- Two of these join a thin wing spar concentrically inside a thicker one, in each outer wing panel of a drone.
- Outer tube: bore 37.6 mm. Inner tube: outside diameter 25 mm. Both are anodised aluminium.
- The tubes overlap by 135 mm. The two pieces sit with their middles 115 mm apart.
- Worst load: 1.8 kN across the axis, on the outboard one, at 3.8 g.
- Nothing moves once assembled; all joints are permanent.
- Needed: 240 a year.

The piece fills a 6.3 mm gap between two tubes and passes a side load, so it is a plain ring. Aluminium 6061-T6 matches the tubes in thermal expansion and turns cleanly. It is turned, bored and parted off in one chucking, which keeps bore and outside concentric.

The outside is 37.4 mm and the bore 25.2 mm. That leaves 0.1 mm a side for epoxy on both faces, enough to slide the ring in wet.

Width is the one free size. At 12 mm the load spreads over 25 × 12 = 300 mm², about 6 MPa, which is gentle on the glue and the thin tubes. A wider ring would only add weight, since the bending moment is carried by the distance between the two rings. One end has 0.5 mm chamfers inside and out to lead it into the glue.

The model, in CadQuery:

```python
"""Spar reducer."""

import cadquery as cq

INNER_SPAR_TUBE = (40, 1.2)
OUTER_SPAR_TUBE = (25, 1.4)
REDUCER_WIDTH = 12
REDUCER_OUTSIDE, REDUCER_BORE = INNER_SPAR_TUBE[0] - 2 * INNER_SPAR_TUBE[1] - 0.2, OUTER_SPAR_TUBE[0] + 0.2

ring = (
    cq.Workplane("XY")
    .circle(REDUCER_OUTSIDE / 2)
    .circle(REDUCER_BORE / 2)
    .extrude(REDUCER_WIDTH)
    .faces(">Z")
    .edges()
    .chamfer(0.5)
)

result = ring
```
